We need a seal for the well under a dry cabinet's chamber, 1,000 a year. A cold sink hangs inside the well, and the block that cools it comes through the well's wall. Room air must not get in there, nor melt water out.

The seal lies between the wall and the sink's flat flange, in a gap of 2 mm. The wall leans 0.5°, which changes the gap by 0.2 mm at the flange's upper and lower edges.

Sizes count from the block's centre. The flange is 50 mm high and 66 mm wide. The block is 40 mm square, in an opening of 41.4 mm. Two M4 screws pass 26 mm to the left and right, through 4.9 mm holes in the wall.

The screws press sink and block together with 810 N, and the seal should take little of that. It meets frost, melt water and an expected −9 °C.

The gap is uneven, and the clamping force is meant for the block. Both call for a soft seal, so I take closed-cell sponge, which also soaks up no melt.

It is 3 mm thick and squeezed by a third in the 2 mm gap. Where the wall leans away it is still squeezed by about a quarter. Even at 20 kPa its 1,580 mm² push back with only 32 N of the 810 N.

The outline follows the flange, 50 × 66 mm, to use all the land there is: about 4.3 mm above and below the wall's opening. The seal's own opening is 41 mm square, which slips over the block with 0.5 mm all round.

The screw holes are 4.5 mm, smaller than those in the wall, so that the foam covers their rims. Between each hole and the opening 3.25 mm of foam remains, enough for a clean cut with a steel-rule die.

CAD program (build123d, mm):

```python
"""Flange seal, drawn flat about the block's centre: x points up in the well, y runs across it."""

from build123d import *

M4_CLEAR = 4.5
PELTIER = 40
COLD_W = 66
COLD_H = 50
SEAL_T = 3
CLAMP_Y = 26
CLAMPS = [(0, -CLAMP_Y), (0, CLAMP_Y)]
UP = (Align.CENTER, Align.CENTER, Align.MIN)


def plate(width, length, thickness, radius=0, holes=(), hole=0):
    with BuildPart() as flat:
        with BuildSketch():
            RectangleRounded(width, length, radius) if radius else Rectangle(width, length)
            if holes:
                with Locations(*holes):
                    Circle(hole / 2, mode=Mode.SUBTRACT)
        extrude(amount=thickness)
    return flat.part


with BuildPart() as seal:
    add(plate(COLD_H, COLD_W, SEAL_T, 2, CLAMPS, M4_CLEAR))
    Box(PELTIER + 1, PELTIER + 1, SEAL_T, align=UP, mode=Mode.SUBTRACT)

result = seal.part
```
